- Joins two 18650 cells in series at one end of a battery box; carries up to 4.7 A.
- Datum: middle of its foot, on the box's floor.
- Cell axes at x ±9.9, 10.8 above the floor. One cell presses its plus cap on the part with 5 to 15 N. The other is reached by a soldered coil spring, 9.2 inside.
- Box: an upright slot for each side edge, 0.6 wide, slot bottoms 35.0 apart. At 13.6 above the floor two plastic pegs are melted over to hold the part down. Ribs behind the part, 4 to each side of each cell axis and 13.6 high, take the cells' push; the box's wall stands 0.9 behind it.
- Cells drop in from above, the longest ones tightly; the lid's ceiling is 20.2 above the floor.
- A thin sensing wire arrives at x 0, 4.1 above the floor, to be soldered.
- Dry rooms, many cell changes. 10,000 a year.

A flat part with a few formed features, ten thousand times a year, is a stamping. Steel strip 0.5 thick is stiff enough to slide into the slots, and nickel plating keeps it bright and easy to solder. Steel's higher resistance doesn't matter here: 20 mm of path through about 8 mm² is some 0.3 milliohm, under 10 mW at 4.7 A.

The plate is 34.8 wide, 0.2 less than the slots. At 13.6 it steps in by 1.5 on each side, and these shoulders are what the melted pegs hold.

At each cell axis a pip is pressed out, 1.4 high and 4 across its flat top. One meets the plus cap; the other stands inside the spring and keeps it near the middle. Above each pip a 7 wide flare leans back 20 degrees, so that a long cell coming down is guided in instead of catching the edge. A 1 mm eye takes the sensing wire.

The model, in build123d:

```python
"""Bridge contact. Puts the two cells in series. Drawn lying on its back: y is up in the box, z points to the cells"""

from build123d import *

FOOT = (Align.CENTER, Align.CENTER, Align.MIN)
LEAD_HOLE = 1
BOX_SEAM = 15
BOX_WALL = 1.4
CELL_X = 9.9
CELL_Z = 12.2
CONTACT_T = 0.5
CONTACT_W = 15
CONTACT_H = 16.8
CONTACT_SHOULDER = 1.5
PIP_D, PIP_H, FLARE_W, FLARE_ROOT, FLARE_L, FLARE_ANGLE = 4, 1.4, 7, 0.5, 2, 20
WIRE_WAY_Z = 5.5
BRIDGE_CONTACT = ([-CELL_X, CELL_X], (0, WIRE_WAY_Z - BOX_WALL))


def contact_side(poles):
    """One side edge of a contact, from its foot over the shoulder to its top."""
    edge, shoulder = poles[-1] + CONTACT_W / 2, BOX_SEAM - BOX_WALL
    return [(edge - 0.5, 0), (edge, 0.5), (edge, shoulder), (edge - CONTACT_SHOULDER, shoulder), (edge - CONTACT_SHOULDER, CONTACT_H)]


def contact_plate(poles, eye):
    """At each pole a pip, which meets a cell's cap or centres a spring, and above it a flare that leads the cell in. A wire is soldered into the eye."""
    side = contact_side(poles)
    with BuildPart() as plate:
        with BuildSketch():
            Polygon(*side, *[(-x, y) for x, y in reversed(side)], align=None)
            with Locations(eye):
                Circle(LEAD_HOLE / 2, mode=Mode.SUBTRACT)
        extrude(amount=CONTACT_T)
        for z, mode in ((CONTACT_T, Mode.ADD), (0, Mode.SUBTRACT)):
            with Locations(*[(x, CELL_Z - BOX_WALL, z) for x in poles]):
                Cone(PIP_D / 2 + PIP_H, PIP_D / 2, PIP_H, align=FOOT, mode=mode)
        with BuildSketch(*[Plane.YZ.offset(x) for x in poles]):
            with BuildLine():
                root = Line((CONTACT_H, CONTACT_T / 2), (CONTACT_H + FLARE_ROOT, CONTACT_T / 2))
                knee = JernArc(root @ 1, root % 1, 1.5 * CONTACT_T, -FLARE_ANGLE)
                PolarLine(knee @ 1, FLARE_L, -FLARE_ANGLE)
            trace(line_width=CONTACT_T)
        extrude(amount=FLARE_W / 2, both=True)
    return plate.part


result = contact_plate(*BRIDGE_CONTACT)
```
